- Seals the removable back plate of a drive housing against dust and splashes; the plate comes off for repairs.
- Positions count from the rim's centre. Rim: 89 x 78 mm outside, R4.5, wall 2.5 mm thick.
- Plate: 87.8 x 76.8 mm, R3.9.
- Closed, plate and rim are 0.65 mm apart, held by metal stops 4.6 mm across at (±39.7, ±34.2). The screws pass through these.
- Posts behind the stops reach 3.7 mm inward from the screws' centres.
- Two 3 mm guide pins pass at (-8.5, ±34.2), into 6 mm posts.
- 2,500 a year.

With the gap fixed by stops, the foam's thickness sets the squeeze: 1 mm closed to 0.65 mm is 35%, enough to seal without flattening it for good. Closed cells keep water from wicking through. A steel-rule die cuts it in one stroke.

The outside follows the plate, so no foam shows beyond it. The band is 3.2 mm wide: 1.9 mm bears on the wall and the rest reaches inward, so a gasket laid slightly off still covers it.

At the corners the band swells to a 4.8 mm radius round each screw, with a 4.9 mm hole that clears the stop by 0.15 mm. Foam caught on a stop would hold the plate open. Round the guide pins it swells to a 3.3 mm radius, with 3.3 mm holes. The pins also keep the gasket in place while the plate is closed.

CAD program (CadQuery, mm):

```python
"""Plate gasket. The rim's centre lies at x = -13.5, y = 0."""

import cadquery as cq

LEAD_IN = 0.3
GASKET = 1
STOP_PLAY = 0.15
BOX_LEFT = -58
BOX_RIGHT = 31
BOX_W = 78
BOX_R = 4.5
PLATE_STOP_D = 4.6
CORNER_IN = 4.8
CORNERS = [(x, y * (BOX_W / 2 - CORNER_IN)) for x in (BOX_LEFT + CORNER_IN, BOX_RIGHT - CORNER_IN) for y in (-1, 1)]
GUIDES = [(-22, y * (BOX_W / 2 - CORNER_IN)) for y in (-1, 1)]
GUIDE_BOSS_D = 6
GUIDE_D = 3
PLATE_INSET = 0.6
PLATE_GASKET_W = 3.2


def rim_plate(inset):
    return (
        cq.Workplane("XY")
        .moveTo((BOX_LEFT + BOX_RIGHT) / 2, 0)
        .rect(BOX_RIGHT - BOX_LEFT - 2 * inset, BOX_W - 2 * inset)
        .extrude(GASKET)
        .edges("|Z")
        .fillet(BOX_R - inset)
    )


opening = (
    rim_plate(PLATE_INSET + PLATE_GASKET_W)
    .pushPoints(CORNERS)
    .circle(CORNER_IN)
    .cutBlind(GASKET)
    .pushPoints(GUIDES)
    .circle(GUIDE_BOSS_D / 2 + LEAD_IN)
    .cutBlind(GASKET)
)
gasket = (
    rim_plate(PLATE_INSET)
    .cut(opening)
    .pushPoints(CORNERS)
    .circle(PLATE_STOP_D / 2 + STOP_PLAY)
    .cutBlind(GASKET)
    .pushPoints(GUIDES)
    .circle(GUIDE_D / 2 + STOP_PLAY)
    .cutBlind(GASKET)
)

result = gasket
```
